We need the blade for the clockwise rotors (seen from above) of an electric spray drone. Two blades make a rotor; with four such rotors that is 40,000 blades a year.

Each blade turns on an 8 mm post, 24 mm from the shaft, and must fold 90° either way by hand. The hub's face and its cover plate are 6.1 mm apart; two 0.5 mm washers and a spring washer of 0.7 mm share that gap with the root. The nearest boss of the hub ends 14.7 mm from the shaft. Below the blades turns the motor's bell, 70 mm across, whose flat top lies 2.5 mm under the hub's face and ends in a 1.5 mm bevel at the rim.

A rotor must lift 29 N at 3,600 rpm and 50 N at 4,700 rpm. At the blades' height the next shaft is 576 mm away, with a rotor of the same size. Blades get spray, grit and the odd stalk, and users replace them as wear parts.

A cheap wear part with a twisted shape suits moulding in PA6-GF30. The mould parts along the blade's own camber surface, and the edges keep lands of 1 mm or more so that they fill.

The rotor is 533 mm across, which leaves about 43 mm between neighbours. Hovering at 29 N draws air through it at about 7.4 m/s. A pitch of 178 mm gives 10.7 m/s at 3,600 rpm, so the blade still meets the air at a useful angle. The chord is widest near the root, 50 mm, and 16 mm at the tip.

The root is 4.4 mm thick and 17 mm wide, with an 8.2 mm bore, and clears the hub's boss by 0.8 mm. Folded 90° with the trailing edge inward, the blade passes only about 0.2 mm above the motor's bell, where the bevel of its rim begins. A moulding can warp by as much, so before the mould is cut the trailing edge 35 mm out from the post must come in from 21 to 19 mm behind the post's axis, which leaves about 0.7 mm. At 4,700 rpm the 28 g blade pulls with about 0.8 kN, or 21 MPa beside the bore.

The blade rises 6 mm toward its tip. The outer, higher parts pull hardest for their mass, so that pull acts about 4.2 mm above the root's middle and takes off about 3.4 of the 3.8 N m with which lift bends it.

CAD program (build123d, mm):

```python
"""Blade CW. The origin is on the post's axis, 24 mm from the shaft, at half the root's thickness; x runs to the tip and z up."""

from math import degrees, pi, radians, tan
from build123d import *

ROTOR_D, ROTOR_PITCH = 533, 178
BLADE_ARCH = 0.03  # of the chord; 29 N of lift at 3,600 rpm and 50 N at 4,700
PIVOT_R = 24
POST_D = 8
ROOT_R = 8.5
ROOT_T = 4.4
BLADE_SHANK = [(12, 8.5, -8.5, 4.4, 4.4, 0, 0), (22, 9.5, -11, 4.4, 2.8, 0.2, 0.3), (35, 12.5, -21, 4.4, 1.5, 0.6, 1.2), (48, 15, -35, 4.4, 1.1, 0.85, 2)]
BLADE_SPAN = [BLADE_SHANK[-1], (96, 14, -28, 3.8, 1.1, 1, 3), (145, 12, -21, 3.1, 1, 1, 4), (194, 9.5, -15, 2.4, 1, 1, 5), (ROTOR_D / 2 - PIVOT_R, 6, -10, 1.6, 1, 1, 6)]


def slope(degrees):
    return tan(radians(degrees))


def rod(at, along, d, length, draft=0):
    """A round body that narrows by its draft on its way from at."""
    plane = Plane(at, z_dir=along)
    return Solid.make_cone(d / 2, d / 2 - length * slope(draft), length, plane) if draft else Solid.make_cylinder(d / 2, length, plane)


def hole(at, along, d, depth, draft=0):
    add(rod(at, along, d, depth, draft), mode=Mode.SUBTRACT)


Z = Vector(0, 0, 1)
AEROFOIL = [(0, 0), (0.08, 0.6), (0.3, 1), (0.65, 0.62), (1, 0)]  # share of the chord, share of the thickness


def camber_line(row, hand):
    """Points from the leading to the trailing edge, each with half the thickness there."""
    station, lead, trail, thick, land, share, rise = row
    pitch = share * ROTOR_PITCH / (2 * pi * (station + PIVOT_R))
    arch = share * BLADE_ARCH * (lead - trail)
    chord = [(lead + (trail - lead) * along, 4 * arch * along * (1 - along), (thick - land) * full) for along, full in AEROFOIL]
    return [(Vector(station, hand * y, rise + y * pitch + bow + 0.55 * swell), (land + swell) / 2) for y, bow, swell in chord]


def blade_section(row, hand):
    upper, lower = ([point + Z * half * way for point, half in camber_line(row, hand)] for way in (1, -1))
    steps = [along for along, _ in AEROFOIL]
    return Face(Wire([Edge.make_spline(upper, parameters=steps), Edge.make_line(upper[-1], lower[-1]), Edge.make_spline(lower, parameters=steps), Edge.make_line(lower[0], upper[0])]))


hand = -1

with BuildPart() as part:
    with BuildSketch():
        Circle(ROOT_R)
        Rectangle(BLADE_SHANK[0][0], 2 * ROOT_R, align=(Align.MIN, Align.CENTER))
    extrude(amount=ROOT_T / 2, both=True)
    for rows in (BLADE_SHANK, BLADE_SPAN):
        loft([blade_section(row, hand) for row in rows])
    hole((0, 0, -ROOT_T), Z, POST_D + 0.2, 2 * ROOT_T)

result = part.part
```
